Your part is the side wall of a rock breaker's box boom, 80 a year. Take the foot pin as datum, with x toward the nose pin at (2820, 0) and y up.

At the foot a boss of 100 outside passes through the wall. At the nose an eye of 80 outside is welded in. Flanges, 225 wide and 10 thick, are welded along the top and bottom edges.

The lift cylinder's pin hangs below the boom at (1843, 82); its eye has a radius of 55. The stick cylinder's pin stands above it at (1461, 687), with an eye of radius 45. Both eyes must swing clear of the flanges.

With the arm stretched and the lift cylinder at its relief, the box bends with up to 31 kN m at 905 mm from the nose. The hammer shakes it all day.

Foot and nose lie on one line, but the wall has to pass over one cylinder eye and under the other. So it rises from the foot, bends at a knee and falls to the nose. A profile like that costs nothing extra on the laser, and I cut it in one piece from 8 mm S355.

The depth follows the bending: 168 round the foot, about 280 at the knee and 148 at the nose. At 905 from the nose it is about 216. With the two flanges the box there has a section modulus of about 601,000 mm³, so 31 kN m gives 52 MPa, low enough for shaken welds.

The knee has radii of 670 above and 450 below. The flanges can be rolled to them, and the edge has no sharp corner where a crack could start. The two holes are 0.4 larger than boss and eye, for welding.

CAD program (CadQuery, mm):

```python
"""Boom side."""

import math
import cadquery as cq

BOOM_LENGTH = 2820
WELD_GAP = 0.2
RING_OD = {40: 66, 50: 80, 55: 86}
BOOM_SIDE_T = 8
BOOM_FOOT_R, BOOM_NOSE_R = 84, 74
KNEE_TOP, KNEE_UNDER = (841, 790, 670), (897, 456, 450)  # corner and radius
FOOT_BOSS_OD = 100


def xy(p):
    return cq.Vector(*p[:2])


def toward(angle, length=1):
    return cq.Vector(math.cos(math.radians(angle)), math.sin(math.radians(angle))) * length


def heading(a, b):
    return math.degrees(math.atan2(b.y - a.y, b.x - a.x))


def tangent(a, b):
    """The straight between two circles (x, y, r); a positive radius is passed anticlockwise."""
    (p, r), (q, s) = [(xy(c), c[2] if len(c) > 2 else 0) for c in (a, b)]
    normal = toward(heading(p, q) - math.degrees(math.asin((s - r) / (q - p).Length)) + 90)
    return p - normal * r, q - normal * s


def crossing(a, u, b, v):
    return a + u * ((b - a).cross(v).z / u.cross(v).z)


FOOT_CIRCLE, NOSE_CIRCLE = (0, 0, BOOM_FOOT_R), (BOOM_LENGTH, 0, BOOM_NOSE_R)
BACK = (tangent(KNEE_TOP[:2], FOOT_CIRCLE)[1], tangent(NOSE_CIRCLE, KNEE_TOP[:2])[0])
UNDER = (tangent(FOOT_CIRCLE, KNEE_UNDER[:2])[0], tangent(KNEE_UNDER[:2], NOSE_CIRCLE)[1])

ends = [crossing(BACK[k], xy(KNEE_TOP) - BACK[k], UNDER[k], xy(KNEE_UNDER) - UNDER[k]) for k in (0, 1)]
corners = [
    (ends[0].x, ends[0].y, BOOM_FOOT_R),
    KNEE_UNDER,
    (ends[1].x, ends[1].y, BOOM_NOSE_R),
    KNEE_TOP,
]

side = cq.Workplane("XY").polyline([(x, y) for x, y, r in corners]).close().extrude(BOOM_SIDE_T)
for x, y, r in corners:
    side = side.edges(cq.selectors.NearestToPointSelector((x, y, BOOM_SIDE_T / 2))).fillet(r)

result = (
    side.faces(">Z")
    .workplane(origin=(0, 0, 0))
    .hole(FOOT_BOSS_OD + 2 * WELD_GAP)
    .faces(">Z")
    .workplane(origin=(BOOM_LENGTH, 0, 0))
    .hole(RING_OD[50] + 2 * WELD_GAP)
)
```
